This is the underside of a slide-in battery case; eight 1.84 kg blocks are loaded onto it from the right. From the case's front lower left corner (x right, y back, z up), the case without its side cover reaches x = 196 until y = 47, 119 until y = 326, and 107.5 until its rear at y = 378. The left wall's lap starts at x = 1.2, and the rear wall's outer face is y = 376.8. A front plate, its back at y = 1.2, is fixed at x = 8, 59.5 and 111, z = 7, and pulls forward with 620 N. M4 screws enter from the right at y = 23.5 and 37.5, z = 7, through sheet whose inner face is x = 194.8. At y = 95, 185 and 275, cover tongues 12.7 wide, at z = 1.5 to 2.7, enter 7.6 mm over the x = 119 edge and slide 4 mm forward. Yearly need: 20,000, for indoor use.

The floor must carry the blocks and give every neighbour something to fix to, so it is a flat sheet with upright edges. I use 1.2 mm galvanised steel DX51D, pierced and blanked in a die and folded on the brake.

Lips 13 mm high lap outside the left and rear walls, with room for 4.5 mm spot welds. The front lip is as high behind the front plate and has three 3.3 mm holes; 620 N over three averages 207 N each. At the right front, an 11 mm tab has 5 mm holes for weld nuts, since 1.2 mm of sheet would hold under two turns of an M4 thread.

The edge facing the cover has a lip only 5.5 mm high, so that blocks are easily lifted over it. Three slots, 13.5 mm long, run through the bend up to z = 3.1 and let the tongues in. Gaps between neighbouring flanges relieve the corners.

CAD program (CadQuery, mm):

```python
"""Floor."""

import cadquery as cq

UP = (0, 0, 1)
W = 196
L = 378
T, R = 1.2, 1.2  # sheet and inside bend radius
BEND, GAP, CORNER, PLAY = T + R, 0.4, 1, 0.1
SEAM, TAIL, WING, COVER_END = 119, 107.5, 47, 328  # the shell's width beside and behind the cover, the cover's two ends
LIP = 13  # over the left and rear walls, and behind the front plate
TAB, SEAM_LIP = 11, 5.5  # flanges at the right front, and facing the cover, where the blocks are lifted over
FIX = 7  # height of rivets, screws and welds above the underside
JOG = 1.5
SLOT = 13.5
SLOT_YS = (95, 185, 275)
NOTCH = 3
WELD_D, WELD_DENT = 4.5, 0.1
LIP_WELDS = [L / 2 + side * y for side in (-1, 1) for y in (47, 105, 159)]
REAR_WELDS = [TAIL / 2 + 38 * i for i in (-1, 0, 1)]
SCREW_YS = (23.5, 37.5)
NUT_HOLE = 5
RIVET_XS = [SEAM / 2 + 51.5 * i for i in (-1, 0, 1)]
RIVET_D = 3.2


def flange(a, b, up, height, over=0):
    """A square bend whose outer corner runs from a to b; seen from up, the sheet lies on its left. Above the bend it may reach over into the corners."""
    along = cq.Vector(b) - cq.Vector(a)
    bent = (
        cq.Workplane("YZ")
        .moveTo(0, height)
        .lineTo(0, BEND)
        .tangentArcPoint((BEND, 0), relative=False)
        .lineTo(BEND + 1, 0)
        .lineTo(BEND + 1, T)
        .lineTo(BEND, T)
        .tangentArcPoint((T, BEND), relative=False)
        .lineTo(T, height)
        .close()
        .extrude(along.Length)
        .faces(">Z")
        .edges("|Y")
        .fillet(CORNER)
    )
    if over:
        bent = bent.union(
            cq.Workplane("XY")
            .box(along.Length + 2 * over, T, height - BEND, centered=False)
            .edges("|Y")
            .fillet(CORNER)
            .translate((-over, 0, BEND))
        )
    return cq.Workplane(obj=bent.val().moved(cq.Location(cq.Plane(a, along, up))))


y0, y1, x1, step = T + BEND, L - BEND, W - T - BEND, COVER_END - T - GAP
floor = (
    cq.Workplane("XY")
    .polyline([
        (BEND, y0), (x1, y0), (x1, WING), (SEAM - BEND, WING),
        (SEAM - BEND, step), (TAIL - BEND, step), (TAIL - BEND, y1), (BEND, y1),
    ])
    .close()
    .extrude(T)
    .edges(
        cq.selectors.NearestToPointSelector((SEAM - BEND, WING, T / 2))
        + cq.selectors.NearestToPointSelector((TAIL - BEND, step, T / 2))
    )
    .fillet(2 * CORNER)
)
floor = (
    floor
    .union(flange((0, y1, 0), (0, y0, 0), UP, LIP, over=BEND - GAP))  # laps over the left wall
    .union(flange((BEND, T, 0), (SEAM - NOTCH, T, 0), UP, LIP))
    .union(flange((BEND, T, 0), (x1, T, 0), UP, TAB))
    .union(flange((W - T, y0, 0), (W - T, WING - NOTCH, 0), UP, TAB))
    .union(flange((SEAM, WING + NOTCH, 0), (SEAM, step, 0), UP, SEAM_LIP))
    .union(flange((TAIL, step + NOTCH, 0), (TAIL, y1, 0), UP, SEAM_LIP))
    .union(flange((TAIL - BEND, L, 0), (BEND, L, 0), UP, LIP))  # laps over the rear wall
)

slots = (
    cq.Workplane("XY")
    .pushPoints([(SEAM, y) for y in SLOT_YS])
    .box(2 * NOTCH, SLOT, 2 * (JOG + T + GAP))
)
rivets = (
    cq.Workplane("XZ", origin=(0, T, 0))
    .pushPoints([(x, FIX) for x in RIVET_XS])
    .circle((RIVET_D + PLAY) / 2)
    .extrude(-2 * T)
)
screws = (
    cq.Workplane("YZ", origin=(W - T, 0, 0))
    .pushPoints([(y, FIX) for y in SCREW_YS])
    .circle(NUT_HOLE / 2)
    .extrude(-T)
)
lip_welds = (
    cq.Workplane("YZ")
    .pushPoints([(y, FIX) for y in LIP_WELDS])
    .circle(WELD_D / 2)
    .extrude(WELD_DENT)
)
rear_welds = (
    cq.Workplane("XZ", origin=(0, L, 0))
    .pushPoints([(x, FIX) for x in REAR_WELDS])
    .circle(WELD_D / 2)
    .extrude(WELD_DENT)
)

result = floor.cut(slots).cut(rivets).cut(screws).cut(lip_welds).cut(rear_welds)
```
